This housing holds the compression springs that help a robot's shoulder. It swings about 18° each way as the arm moves. Datum: its swing axis, with the spring axis forward.

- Two turret walls, 346 mm apart, carry fixed pins. Each pin runs in a needle bearing 68 mm outside and 23 mm wide, whose inner end is 147 mm from the spring axis. Spent grease must get away.
- Front cover: its joint face is 290 mm ahead, with a 253.9 mm spigot 4 mm long and eight M10 bolts on a 274 mm circle. The springs push it forward with up to 27.5 kN.
- Springs: 244 mm outside. Their 245 mm piston moves from 133 mm behind the axis to 50 mm ahead, with a nut and stud reaching 50 mm behind its face.
- A jack must reach the stud from behind during assembly.
- Rear lid: a 2 mm sheet disc, 156 mm across, closes the jack's opening afterwards. It lies 195 mm behind the axis, on two M6 screws 124 mm apart. An M12 screw fills a blind tapped hole above it.
- 2,500 a year, in a dusty shop.

The spring force runs from the front joint through the drum to the two bearings. In a drum of 294 mm outside with 10 mm walls it gives 27,500 / 8,920 = 3 MPa. The middle of each bearing stands 16.5 mm outside the middle of the wall, so each boss also bends the wall with 13,750 × 16.5 = 227,000 N mm. Strips of wall 116 mm wide before and behind the boss have 2 × 116 × 10² / 6 = 3,870 mm³, and would bear 59 MPa. Ductile iron yields at about 250 MPa, so strength doesn't govern. Drum and bosses come as one ductile-iron sand casting.

The bosses stand out to 170 mm, which leaves 3 mm to each turret wall. Each is bored 68 mm for its bearing. A 0.5 mm relief behind the seat and a 5 mm hole let spent grease into the can.

The bore is 274 mm. At the front the wall thickens inward to a 248 mm opening, bored to 254 mm for the spigot, which gives the eight M10 threads their metal and still passes the piston. Each bolt carries 27.5 / 8 = 3.4 kN.

The rear end narrows to a 96 mm opening for the jack. Two cast feet support the drum's rear in the assembly press. Their ends face 45° outward and reach 123 mm below the spring axis, 24 mm higher than the drum's underside, so a flat bed won't do. The press needs a 90° V cradle with its faces 162 mm from the spring axis, and a second rest near the front, since both feet stand 133 mm behind the swing axis.

The mould is parted through the bosses. A foot that pointed 45° outward would overhang its root by 9 mm and trap sand against the drum, so each foot runs straight up into the drum with 2.5° of draft, and only its end is cut at 45°. A round boss for the M12 screw would trap a wedge of sand 4 mm deep on its underside, so that boss runs straight down into the drum.

The model, in CadQuery:

```python
"""Balancer can."""

import math
import cadquery as cq

STOCK = 3  # left on castings for machining
SNUG = 0.005
LEAD_IN = 1.5
PITCH = {3: 0.5, 4: 0.7, 5: 0.8, 6: 1, 8: 1.25, 10: 1.5, 12: 1.75, 16: 2, 20: 1.5, 30: 2}
CAN_R, CAN_WALL, CAN_Y, CAN_BOSS = 147, 10, (-195, 290), 170
CAN_FEET, CAN_FOOT_R, CAN_FOOT_Y = (225, 315), 162, CAN_Y[0] + 62  # the can's rear lies on them in the press, in a V cradle
MOUTH_R = 127
NOSE_BOLT_R = 137


def polar(r, angle):
    return r * math.cos(math.radians(angle)), r * math.sin(math.radians(angle))


def rounded(corners):
    """A closed profile through corners (u, v) or (u, v, radius); the first corner is sharp."""
    spots = [cq.Vector(c[0], c[1]) for c in corners]
    path = cq.Workplane("XY").moveTo(spots[0].x, spots[0].y)
    for k in range(1, len(corners)):
        spot = spots[k]
        if len(corners[k]) == 2:
            path = path.lineTo(spot.x, spot.y)
            continue
        r = corners[k][2]
        a, b = (spots[k - 1] - spot).normalized(), (spots[(k + 1) % len(spots)] - spot).normalized()
        half = a.getAngle(b) / 2
        start, end = spot + a * (r / math.tan(half)), spot + b * (r / math.tan(half))
        middle = spot + (a + b).normalized() * (r / math.sin(half) - r)
        path = path.lineTo(start.x, start.y).threePointArc((middle.x, middle.y), (end.x, end.y))
    return path.close()


def tap_drill(d):
    return {8: 6.8, 12: 10.2}.get(d, d - PITCH[d])


def tapped(d, depth):
    """The room of a blind tapped hole that runs along +z."""
    r, core, end = d / 2, tap_drill(d) / 2, depth + 3 * PITCH[d]
    return (
        cq.Workplane("XZ")
        .polyline([(0, -0.5), (r, -0.5), (r, depth), (core, depth), (core, end), (0, end + core * math.tan(math.radians(31)))])
        .close()
        .revolve(360, (0, 0, 0), (0, 1, 0))
        .val()
    )


rear, front = CAN_Y
lean = math.tan(math.radians(30))

# drum, with its seam away from the bosses
can = (
    rounded([(0, rear), (84, rear, 3), (88, rear + 8, 4), (CAN_R, rear + 24, 28), (CAN_R, front + STOCK), (0, front + STOCK)])
    .revolve(360, (0, 0, 0), (0, 1, 0))
    .rotate((0, 0, 0), (0, 1, 0), 45)
)

# side bosses, blended into the drum
for side in (-1, 1):
    boss = cq.Solid.makeCone(62, 54, CAN_BOSS + STOCK - 120, cq.Vector(side * 120, 0, 0), cq.Vector(side, 0, 0))
    can = can.union(cq.Workplane(obj=boss))
can = can.edges("%BSPLINE").fillet(16)

# The mould parts at z = 0: the plug's boss and the feet run along Z into the drum, so that they trap no sand.
plug_x, plug_z = polar(116, 100)
plug_y = rear + 10
rise = (18 - 16) / 40
across = math.sqrt(1 - rise**2)
plug_boss = (
    cq.Workplane("XZ", origin=(plug_x, plug_y + 30, plug_z))
    .moveTo(16 * across, 16 * rise)
    .threePointArc((0, 16), (-16 * across, 16 * rise))
    .lineTo(-18 * across, -40 + 18 * rise)
    .threePointArc((0, -40 - 18), (18 * across, -40 + 18 * rise))
    .close()
    .extrude(30)
    .faces("<Y")
    .edges()
    .fillet(3)
)
can = can.union(plug_boss)

reach = CAN_FOOT_R * math.sqrt(2)
cradle = (
    cq.Workplane("XZ", origin=(0, CAN_FOOT_Y, 0))
    .polyline([(-reach, 0), (0, -reach), (reach, 0)])
    .close()
    .extrude(20, both=True)
)  # its faces cut the feet's ends
for angle in CAN_FEET:
    peg = cq.Solid.makeCone(17, 14, 123 - 55, cq.Vector(polar(CAN_FOOT_R, angle)[0], CAN_FOOT_Y, -55), cq.Vector(0, 0, -1))
    foot = cq.Workplane(obj=peg).faces("<Z").edges().fillet(3).intersect(cradle)
    can = can.union(foot)

# room inside
bore, mouth = CAN_R - CAN_WALL, MOUTH_R - STOCK
room = rounded([
    (0, rear - 10), (48, rear - 10), (48, rear + 22), (85, rear + 22), (105, rear + 40), (bore, rear + 40, 15),
    (bore, front - 55), (mouth, front - 36), (mouth, front + 10), (0, front + 10),
]).revolve(360, (0, 0, 0), (0, 1, 0))
can = can.cut(room)

# mouth and its face
mouth_cut = (
    cq.Workplane("XY")
    .polyline([
        (0, front - 8), (MOUTH_R, front - 8), (MOUTH_R, front - LEAD_IN), (MOUTH_R + LEAD_IN * lean, front),
        (CAN_R + 2, front), (CAN_R + 2, front + STOCK + 1.5), (0, front + STOCK + 1.5),
    ])
    .close()
    .revolve(360, (0, 0, 0), (0, 1, 0))
)
can = can.cut(mouth_cut)

# boss faces, bearings, reliefs and vents
bearing_r = (68 - 4 * SNUG) / 2
floor = CAN_BOSS - 23
relief = floor - 0.5  # end play, and the spent grease's way to the vent
bearing_cut = (
    cq.Workplane("XY")
    .polyline([
        (relief - CAN_WALL - 0.5, 0), (relief - CAN_WALL - 0.5, 2.5), (relief, 2.5), (relief, 30), (floor, 30),
        (floor, bearing_r), (CAN_BOSS - 0.8, bearing_r), (CAN_BOSS, bearing_r + 0.8 * lean),
        (CAN_BOSS, 58), (CAN_BOSS + STOCK + 0.5, 58), (CAN_BOSS + STOCK + 0.5, 0),
    ])
    .close()
    .revolve(360, (0, 0, 0), (1, 0, 0))
)
can = can.cut(bearing_cut).cut(bearing_cut.mirror("YZ"))

# nose bolts
nose_bolt = tapped(10, 22)
can = can.cut(
    cq.Workplane("XZ", origin=(0, front, 0))
    .polarArray(NOSE_BOLT_R, 22.5, 360, 8)
    .eachpoint(lambda loc: nose_bolt.moved(loc), True)
)

# lid screws
can = can.cut(
    cq.Workplane("XZ", origin=(0, rear + 22.5, 0))
    .pushPoints([(-62, 0), (62, 0)])
    .circle(3)
    .extrude(23)
)

# plug
plug = tapped(12, 16)
can = can.cut(
    cq.Workplane("ZX", origin=(plug_x, plug_y, plug_z))
    .pushPoints([(0, 0)])
    .eachpoint(lambda loc: plug.moved(loc), True)
)

result = can
```
